- Lines up the two half shells of a drone's body along the tail, and backs the soft gasket in their seam.
- Shell walls are 1.2 mm ASA. They lean inward by 3°, upward and downward from the seam; the rims stand 1 mm apart.
- Datum: the body's centre, at the lower rim's height. Measured 3 mm above or below it, the tail's inner wall lies at y = 142.6, with corners at x = ±45.6. From there it slants forward toward (±88, 115) and blends into the necks round two arms at 45°.
- Ring seals in the necks begin 170 mm out along the arms.
- A tube 25 mm across runs through the middle of each neck.
- Two frame braces at x = ±15.5 slope back at about 45° as they rise. They reach y = 139.6 at 3 mm above the datum, and the upper shell's wall at 6 mm.
- The upper shell must lift off for repairs.
- Showers and sun; 100 a year.

The strip must follow a bent wall closely, yet it has the same outline at every height. So it is milled flat from 6 mm ASA sheet, already in its final curve, and needs no bending or mould. A laser would melt and char the edges of so thick a sheet, and burning ASA can give off hydrogen cyanide. ASA bonds well to the shell and stands sunlight.

Of its 6 mm height, 3 mm is bonded inside the lower shell. The other 3 mm stands above that rim, crosses the 1 mm gap and guides the upper shell over 2 mm. The upper shell is not bonded, so it still lifts off.

The outline is taken 3 mm from the seam, where the leaning walls are closest, less 0.05 mm. At the seam itself the gap grows to about 0.2 mm, and in the round necks to about 0.5 mm, which leaves room for a gap-filling adhesive. The strip is 2 mm wide, which keeps it 0.7 mm clear of the sloping braces and about 0.5 mm clear of the tubes in the necks. It ends at the ring seals in both necks.

The model, in OpenSCAD:

```openscad
/* Tail strip. Its underside is at z = 0, which lies 3 mm below the lower shell's rim. */

$fn = 96;

WALL = 1.2;
DRAFT = 3;
HULL = [[0, -169], [89.5, -110], [89.5, 116], [46, 144]];
HULL_CORNER_R = 7;
BLEND_R = 10;
NECK_R = 177;
NECK_D = 33.2;
NECK = NECK_D / 2;
// the strips that lap the seam inside, from neck to neck
STRIP_H = 6;
STRIP_W = 2;
STRIP_GAP = 0.05;
STRIP_R = 170;
// the flare's inner face at mid-height of the strip: distance along the arm, distance across it
SHOULDER = [[133.68, 28.593], [144.96, 23.133], [156.24, 17.546], [167.52, 15.32], [170, 15.268], [178.8, 14.844]];
SHOULDER_START = 136;
LEAN = tan(DRAFT);

angle = 90;

// The value at x on the smooth curve through rows i to j.
function between(rows, x, i, j) =
    i == j ? rows[i][1]
    : ((x - rows[i][0]) * between(rows, x, i + 1, j)
       - (x - rows[j][0]) * between(rows, x, i, j - 1)) / (rows[j][0] - rows[i][0]);

// The symmetric outline of which half is the left side, drawn in by inset, with round corners.
module plan(half, inset, radius) {
    offset(r = radius)
        offset(delta = -inset - radius)
            polygon(concat(half, [for (i = [len(half) - 1 : -1 : 1]) [-half[i][0], half[i][1]]]));
}

// The flare from the hull's corner to the neck.
module shoulder() {
    rotate(45)
        polygon(concat(
            [[SHOULDER_START, -NECK], [NECK_R, -NECK]],
            [for (r = [NECK_R : -1 : SHOULDER_START]) [r, between(SHOULDER, r, 0, len(SHOULDER) - 1)]]
        ));
}

// The inside of the hull at height z, with the rear flares blended in.
module hull_outline(wall, z) {
    blend = BLEND_R + wall;
    offset(r = -blend)
        offset(delta = blend)
            union() {
                plan(HULL, wall + z * LEAN, HULL_CORNER_R - wall);
                shoulder();
                mirror([1, 0]) shoulder();
            }
}

// What lies between two outlines of the hull, from neck to neck on the side that faces angle.
module seam_band(angle, high) {
    linear_extrude(height = high)
        intersection() {
            difference() {
                offset(delta = -STRIP_GAP) hull_outline(WALL, STRIP_H / 2);
                offset(delta = -STRIP_GAP - STRIP_W) hull_outline(WALL, STRIP_H / 2);
            }
            rotate(angle - 45) square(STRIP_R);
        }
}

seam_band(angle, STRIP_H);
```
